- The place where fingers lift a mower's hood from the front.
- Sits in a recess of the hood. Datum: the recess's floor, its middle line and its rear wall.
- The floor is flat to 51 mm each side, then rises at 20 degrees.
- Two slots through the 3 mm floor, each 12 mm long and 4 mm wide, at ±34 mm, from 13 to 25 mm ahead of the rear wall. Nothing else holds the part.
- A badge begins 32 mm ahead of the rear wall and stays clear.
- Load: 20 N upward, for the hood's weight and its magnetic catch.
- Sun, rain, gloved or wet hands. 30,000 a year.

Fingers come from the front and pull up, so the part is a low bridge with a pocket under it, open to the front. It spans 148 mm, room for a whole hand, and its ends follow the recess's rising sides. A gloved fingertip is about 15 mm thick and would catch only by its end in a pocket 11 mm high, so this one is about 17 mm high, which puts the roof's top 21 mm above the recess's floor. The roof has shoulders toward its ends, so that the pocket keeps at least 15 mm over its middle 85 mm, room for three gloved fingers. Its mouth leans back so that bare fingertips slide in.

From front to back it measures 24 mm, which fills the recess up to its rear wall and leaves the badge free.

Two plain posts, 1.8 mm thick, drop through the slots. Their ends reach 4 mm below the 3 mm floor and are heat-staked there into heads that lap the slot's outer edge by at least 1 mm. No screw shows. Barbed hooks would go in with one push, but they would be too stubby to spring: at 1.8 mm thick and 3.2 mm long down to the barb, yielding by 0.4 mm would strain each by 1.5 × 1.8 × 0.4 / 3.2² = 10.5%, where ASA bears about 2%. The plate they would stand on gives a little too, but not surely enough. Staking costs a step more, and the grip then stays on its hood for good.

ASA suits the sunlight. The mould draws along the mouth, so the pocket and both posts form without slides.

The part in CadQuery (millimetres), with its posts as they are before staking:

```python
"""Hood grip. Drawn on the floor of the recess (SCOOP in the names below): X runs rearward from the grip's mouth, which lies 24.6 mm ahead of the rear wall."""

import math
import cadquery as cq

WALL = 3  # the recess's floor, under which the posts are staked
THIN = 2.2  # small mouldings
SCOOP_HALF = 51
SCOOP_SIDE = 20
SCOOP_END = -342
GRIP_X, GRIP_HALF, GRIP_H, GRIP_POST_Y = -367, 74, 21, 34
GRIP_SHOULDER = 55  # the roof stays high nearly as far out as this, for gloved fingers


def slope(degrees):
    return math.tan(math.radians(degrees))


def arch(half):
    """An outline in front view from the corners of one side."""
    return [*half, *[(-y, z, r) for y, z, r in half[::-1] if y]]


def outline(corners, x, grow=0.0):
    """A wire at x through convex corners (y, z, radius), with every side moved outward by grow."""
    points = [cq.Vector(y, z, 0) for y, z, _ in corners]
    path = cq.Workplane("YZ", origin=(x, 0, 0))
    for k, point in enumerate(points):
        come = (point - points[k - 1]).normalized()
        go = (points[(k + 1) % len(points)] - point).normalized()
        half_turn = come.getAngle(go) / 2
        out = cq.Vector(come.y + go.y, -come.x - go.x, 0).normalized()
        corner = point + out * (grow / math.cos(half_turn))
        radius = corners[k][2] + grow if corners[k][2] else 0
        start = corner - come * (radius * math.tan(half_turn))
        path = path.lineTo(start.x, start.y) if k else path.moveTo(start.x, start.y)
        if radius:
            middle = corner - out * (radius / math.cos(half_turn) - radius)
            end = corner + go * (radius * math.tan(half_turn))
            path = path.threePointArc((middle.x, middle.y), (end.x, end.y))
    return path.close().val()


def prism(corners, start, end, draft, grow=0.0):
    """An outline drawn from start to end along X; draft narrows it toward the end."""
    wires = [outline(corners, start, grow), outline(corners, end, grow - (end - start) * slope(draft))]
    return cq.Workplane(obj=cq.Solid.makeLoft(wires, True))


def inside_corner(edge):
    """Whether an edge is a sharp inside corner: around the rear wall, or along the tips of the wings."""
    center = edge.Center()
    return 1 < center.x < 22 and (center.x > 21 or 66 < abs(center.y) < 70)


length, wing = SCOOP_END - GRIP_X - 1, (GRIP_HALF - SCOOP_HALF) * slope(SCOOP_SIDE)

body = prism(
    arch([
        (SCOOP_HALF, 0.2, 0),
        (GRIP_HALF, wing + 0.2, 0),
        (GRIP_HALF - 0.5, wing + 2.4, 1),
        (GRIP_SHOULDER, GRIP_H - 2, 40),
        (0, GRIP_H + 0.8, 600),
    ]),
    0, length, draft=0.6, grow=0.1,
)
hollow = prism(
    arch([
        (SCOOP_HALF - 1, 2, 2),
        (GRIP_HALF - 5, wing + 0.3, 0),
        (GRIP_HALF - 5.2, wing + 2.1, 0),
        (GRIP_SHOULDER - 0.5, GRIP_H - 4.1, 38),
        (0, GRIP_H - 1.3, 560),
    ]),
    -1, length - THIN, draft=0.6,
)
grip = body.cut(hollow).edges().filter(inside_corner).fillet(0.8)

# the mouth leans back
mouth = (
    cq.Workplane("XZ")
    .polyline([(-1, 2.5), (8, GRIP_H - 4), (9, GRIP_H + 9), (-1, GRIP_H + 9)])
    .close()
    .extrude(90, both=True)
)

# posts; the 4 mm below the floor are heat-staked into heads
post_top, post_bottom = 1.2, -WALL - 4
posts = (
    cq.Workplane("YZ")
    .pushPoints([(side * (GRIP_POST_Y + 0.9), (post_top + post_bottom) / 2) for side in (-1, 1)])
    .rect(1.8, post_top - post_bottom)
    .extrude(10, taper=0.6)
)

result = grip.cut(mouth).union(posts)
```
